- Keeps a control housing shut. The housing, about 9 kg, is hinged along its lower edge and folds down for service; one screw at each end holds it, some 350 mm above the hinge.
- Datum: the flat stainless face that the bracket sits on, and that face's outer edge.
- The housing's end plate is 1.5 mm thick and stands square to the face. Its inner side is 2.5 mm outside the edge.
- The M4 × 8 screw comes from outside, 16 mm above the face, through a 4.5 mm hole in the plate.
- The housing must swing past the bracket without rubbing.
- Load: the housing leans forwards with about 5 N, shared by both screws. The screw is undone at every service.
- 4,000 a year, for left and right.

The load is small; the thread that is used at every service sets the thickness. In 4 mm sheet an M4 screw has nearly six turns, so a tapped hole does and no loose nut can fall into the cabinet.

The bracket is an L of 304, laser cut, bent to 5 mm inside radius, then drilled and tapped. The foot is 26 mm long and 24 mm wide, enough for a weld. The upright is 23 mm high, which leaves 7 mm above the screw's axis.

Welded with its outer face 1.5 mm beyond the edge, it stands 1 mm inside the end plate, so the housing swings clear. The screw then crosses 1.5 mm of plate, 1 mm of gap and the full 4 mm of thread, 6.5 of its 8 mm.

Being symmetrical across its width, the same piece fits both ends.

The part in CadQuery (millimetres):

```python
"""Housing bracket. Welded on a fairing, whose flat stainless face is z = 0.

x = 0 is the bracket's outer face, 1.5 mm beyond the edge of that face.
"""

import cadquery as cq

T_TAPPED = 4
FAIRING_W = 25
SIDE_SCREW = (1064, 41)


bracket = (
    cq.Workplane("XZ")
    .polyline([(-26, 0), (0, 0), (0, 23), (-T_TAPPED, 23), (-T_TAPPED, T_TAPPED), (-26, T_TAPPED)])
    .close()
    .extrude(12, both=True)
)
# the bend
bracket = bracket.edges("|Y").edges(cq.selectors.NearestToPointSelector((-T_TAPPED, 0, T_TAPPED))).fillet(5)
bracket = bracket.edges("|Y").edges(cq.selectors.NearestToPointSelector((0, 0, 0))).fillet(5 + T_TAPPED)

bracket = (
    bracket.faces(">X")
    .workplane(origin=(0, 0, SIDE_SCREW[1] - FAIRING_W))
    .hole(2 * 2)  # tapped M4
)

result = bracket
```
